A robot's forearm swings on this pin, which stands out from the tip of an aluminium upper arm. Measured from the arm's outer face, the arm has a 25 mm bore 53 mm long; two ball bearings of 25 mm bore follow at 64 to 76 mm and 103 to 115 mm, with loose spacers filling the gaps, and an end washer, 7 mm thick with a pilot that enters the last ring by 2 mm, is held by an M10 x 40 screw that must clamp the inner rings against the arm. The forearm loads the bearings evenly with up to 1.7 kN, reversing, in a cell that is washed down, and the bearings must be replaceable; 50 a year.

Bending is mild. The load acts 36.5 mm beyond the arm, so 1,700 × 36.5 / 1,534 mm³ gives 40 MPa on the solid 25 mm section. Wear and fit decide the material: stainless 420, turned, hardened and ground.

The first 52 mm is 0.04 mm oversize and presses into the arm, up to a 45 mm head 5 mm thick. The rest is 25 mm, so bearings slide on and off. There is no shoulder where the pin leaves the arm and bends most. A 2 mm relief under the head lets the grinding wheel run out.

The pin ends 3 mm short of the last ring's face, so the end screw draws the stack tight and not the pin. Its thread starts 15 mm down the hole. With the washer, that leaves 25 mm of free screw to stretch and keep its preload, and 15 mm of thread engaged.

The part in CadQuery (millimetres):

```python
"""Left elbow pin."""

import cadquery as cq

PITCH = {4: 0.7, 6: 1.0, 8: 1.25, 10: 1.5, 12: 1.75, 16: 1.5}
CLEARANCE = {4: 4.5, 6: 6.6, 8: 9, 10: 11, 12: 13.5, 16: 17.5}
LEAD_IN = 0.5
RELIEF_W, RELIEF_DEPTH = 2, 0.25  # run-out for the grinding wheel
TIP_T = 53
BEARING = (25, 47, 12)  # 6005-2RS
PIN_HEAD = 45
PIN_HEAD_T, PIN_SEAT_LENGTH, PIN_PRESS = 5, TIP_T - 1, 0.04
PIN_STRETCH = 15
PIN_THREAD_DEPTH = 37
LIP = 3
SLEEVE = 27
LINK_GAP = 8
END_WASHER_PILOT = 2
BEARING_ROWS = (LIP, LIP + BEARING[2] + SLEEVE)
BEARING_END = BEARING_ROWS[1] + BEARING[2]
LEFT_STACK = TIP_T + LINK_GAP + BEARING_END
PIN_SHORTFALL = END_WASHER_PILOT + 1  # the end screw draws the stack tight, not the pin


def core(size):
    """The tap drill of a metric thread."""
    return round(size - PITCH[size] + 0.001, 1)


def drilled_depth(size, depth):
    return depth + 3 * PITCH[size]


def pin_shank(stack):
    """Heat-treated and ground, with no shoulder where it leaves the arm and bends most."""
    length = stack - PIN_SHORTFALL
    return (
        cq.Workplane("XY")
        .circle(BEARING[0] / 2 - RELIEF_DEPTH)
        .extrude(RELIEF_W)
        .faces(">Z")
        .workplane()
        .circle((BEARING[0] + PIN_PRESS) / 2)
        .extrude(PIN_SEAT_LENGTH - RELIEF_W)
        .faces(">Z")
        .workplane()
        .circle(BEARING[0] / 2)  # h6: the inner rings slide on and are clamped
        .extrude(length - PIN_SEAT_LENGTH)
        .edges(">Z")
        .chamfer(LEAD_IN)
        .faces(">Z")
        .workplane()
        .hole(CLEARANCE[10], PIN_STRETCH)
        .faces(">Z")
        .workplane()
        .hole(10, PIN_THREAD_DEPTH)
        .faces(">Z")
        .workplane()
        .hole(core(10), drilled_depth(10, PIN_THREAD_DEPTH))
    )


pin = (
    cq.Workplane("XY")
    .circle(PIN_HEAD / 2)
    .extrude(-PIN_HEAD_T)
    .edges("<Z")
    .chamfer(LEAD_IN)
    .union(pin_shank(LEFT_STACK))
)

result = pin
```
